At the cord end of a power-supply case, this panel holds the mains socket, the fan, a status lamp and a handle pulled with 150 N. From the case's leading left bottom corner (x back, y right, z up), the socket's flange seats at x 190.5, centred at y 18.6, z 19.6; its body is 18.8 × 26.8, grooved 0.85 wide on sides and bottom, and drops in from above, where a lip of the lid then holds it down. The fan's outlet is at x 221.7, bore 38, centred at y 60.5, z 20.8, with 4.2 screws on a 32 square; 2.2 handle screws come from behind at y/z 35.5/18 and 83.1/18, the lamp needs a 5.5 hole at 36.2/30.3, and a latch spring 15.6 wide at z 19 must swing from the left wall and stop at y 6.4. The tray (inside faces y 0.8 and 85.6, z 0.8) has rivet holes at x/z 186/6.3 and 186/32 left, 218/6.3 and 218/32 right and x/y 218/36.2, where the lid, underside z 37.7, also takes an M3 screw; over the fan, from y 40.2 to 81.1, the lid is open; 100,000 a year.

The socket seats 31.2 mm further in than the fan, so one strip of 0.8 mm galvanised steel is bent in a step to carry both. The thickness also suits the socket's 0.85 mm groove. The socket's cutout is open at the top, so the socket slides down into it without screws.

Ears at both ends are riveted to the tray's walls. The left ear is split by a window whose edge, at y 6.4, stops the latch spring.

The handle pulls hardest on the narrow strip between socket and fan. Tabs turned back at its top and bottom tie it to lid and floor; the upper one has a tapped collar. On the right the fan's opening is cut off at y 78, which leaves a post more than 7 mm wide for the other handle screw.

The fan's opening is 39 mm across, just over its bore, and rounded lugs carry its four screws. A progressive die makes the panel.

The part in CadQuery (millimetres):

```python
"""Front panel."""

import cadquery as cq

T = 0.8  # galvanised sheet, and the inside radius of its bends
W, H = 86.4, 38.5  # outside width and height of the case
SHORT, LONG, STEP = 190.5, 222.5, 30.5  # inlet face, fan face, and the wall between them
MID = T / 2
ROOF = H - T
RELIEF, RELIEF_DEEP = 1, 3 * T  # slots at the ends of bends
COVER_SCREWS = [(141, 4.5), (176.5, 4.5), (218, 36.2)]
RIVET_SINK = (2.6, 3.7, 90)
COLLAR_H = 1  # drawn collars, tapped M3
EAR_L, EAR_Z, EAR_GAP = 8, (2, 36.5), (10.4, 27.6)  # the panel's riveted ears
EAR_RIVETS = [(SHORT - 4.5, z) for z in (6.3, 32)]
FAR_RIVETS, FLOOR_RIVET = [(LONG - 4.5, z) for x, z in EAR_RIVETS], COVER_SCREWS[2]
FAR_GAP = (14, 22)  # between the far ears, for a handle screw's head
FAN = 40
FAN_PITCH = 32
FAN_SCREW = 4.2
FAN_X, FAN_Y, FAN_Z = LONG - T, 60.5, T + FAN / 2
FAN_HOLES = [(FAN_Y + a * FAN_PITCH / 2, FAN_Z + b * FAN_PITCH / 2) for a in (-1, 1) for b in (-1, 1)]
WINDOW_Y = (40.2, 81.1)
INLET_Y = 18.6
INLET_Z = 19.6
INLET_CUT = (19, 27)
LAMP_AT, LAMP_HOLE = (36.2, 30.3), 5.5
LEAF_STOP = 6.4
HANDLE_SCREWS = [(35.5, 18), (83.1, 18)]  # y, z; from behind the panel


def span(y0, y1, z0, z1, r=0, x=FAN_X):
    """A block between these coordinates, from x to the outside of the fan face."""
    block = (
        cq.Workplane("YZ", origin=(x, (y0 + y1) / 2, (z0 + z1) / 2))
        .rect(y1 - y0, z1 - z0)
        .extrude(LONG - x)
    )
    return block.edges("|X").fillet(r) if r else block


def bent(workplane, path, width, t=T, r=T):
    """Sheet whose middle follows path, width long along the workplane's normal."""
    points = [cq.Vector(*p) for p in path]
    along = [(b - a).normalized() for a, b in zip(points, points[1:])]
    across = [cq.Vector(-d.y, d.x, 0) for d in along]
    left, right, bends = [], [], []
    for point, a, b in zip(points, across[:1] + across, across + across[-1:]):
        offset = (a + b) * (t / 2 / (1 + a.dot(b)))
        left.append(point + offset)
        right.append(point - offset)
        turn = a.cross(b).z
        if turn:
            inner, outer = (left[-1], right[-1]) if turn > 0 else (right[-1], left[-1])
            bends += [(inner, r), (outer, r + t)]
    outline = cq.Sketch().polygon([*right, *reversed(left), right[0]])
    for corner, radius in bends:
        nearest = cq.selectors.NearestToPointSelector(corner.toTuple())
        outline = outline.reset().vertices(nearest).fillet(radius)
    return workplane.placeSketch(outline).extrude(width)


path = [(SHORT - EAR_L, T + MID), (SHORT - MID, T + MID), (SHORT - MID, STEP + MID), (LONG - MID, STEP + MID),
        (LONG - MID, W - T - MID), (LONG - EAR_L, W - T - MID)]
tab = (STEP + 2 * T + RELIEF, WINDOW_Y[0] - RELIEF)
panel = bent(cq.Workplane("XY", origin=(0, 0, T)), path, ROOF - T)

cuts = [
    (-2, LEAF_STOP, *EAR_GAP, 0.6),
    (W - T - RELIEF_DEEP, W + 2, *FAR_GAP, MID),
    (INLET_Y - INLET_CUT[0] / 2, INLET_Y + INLET_CUT[0] / 2, INLET_Z - INLET_CUT[1] / 2, H + 2, 1),
    (tab[0] - RELIEF, tab[1] + RELIEF, ROOF - RELIEF_DEEP, H + 2, MID),
    (tab[0] - RELIEF, tab[1] + RELIEF, -2, T + RELIEF_DEEP, MID),
]
for y0, y1 in ((-2, T + RELIEF_DEEP), (W - T - RELIEF_DEEP, W + 2)):
    cuts += [(y0, y1, -2, EAR_Z[0], MID), (y0, y1, EAR_Z[1], H + 2, MID)]
for cut in cuts:
    panel = panel.cut(span(*cut, x=SHORT - EAR_L))

window = (
    cq.Workplane("YZ", origin=(FAN_X, FAN_Y, FAN_Z))
    .circle(FAN / 2 - 0.5)
    .extrude(T)
    .union(span(FAN_Y - FAN_PITCH / 2, FAN_Y + FAN_PITCH / 2, FAN_Z + 10, H))
    .cut(span(0, W, 0, T + 2.5))
    .cut(span(FAN_Y + FAN / 2 - 2.5, W, 0, H))  # leaves a broad post for the handle's far foot
)
panel = panel.cut(window)

panel = panel.union(cq.Workplane("YZ", origin=(FAN_X, 0, 0)).pushPoints(FAN_HOLES).circle(3.9).extrude(T))
panel = panel.union(
    span(W - 5, W - T - 0.1, FAR_GAP[0] + RELIEF, FAR_GAP[1] - RELIEF, 0.6)  # seat of the handle's far foot
)

for root, z in ((ROOF - 4, ROOF - MID), (T + 4, T + MID)):  # tabs to cover and floor carry the handle's near foot
    panel = panel.union(
        bent(
            cq.Workplane("XZ", origin=(0, tab[1], 0)),
            [(LONG - MID, root), (LONG - MID, z), (LONG - EAR_L, z)],
            tab[1] - tab[0],
        )
    )

collar = cq.Workplane("XY", origin=(*COVER_SCREWS[2], ROOF - T))
panel = panel.union(collar.circle((3 + T) / 2).extrude(-COLLAR_H))
panel = panel.cut(collar.circle(1.5).extrude(COLLAR_H, both=True))

for points, d in ((FAN_HOLES, FAN_SCREW + 0.3), (HANDLE_SCREWS, 2.4), ([LAMP_AT], LAMP_HOLE)):
    panel = panel.cut(cq.Workplane("YZ", origin=(LONG, 0, 0)).pushPoints(points).circle(d / 2).extrude(-T))

for plane, origin, points in (
    ("XZ", (0, T, 0), EAR_RIVETS),
    ("XZ", (0, W - 2 * T, 0), FAR_RIVETS),
    ("XY", (0, 0, 2 * T), [FLOOR_RIVET]),
):
    panel = panel.cut(cq.Workplane(plane, origin=origin).pushPoints(points).circle(RIVET_SINK[0] / 2).extrude(-T))

result = panel
```
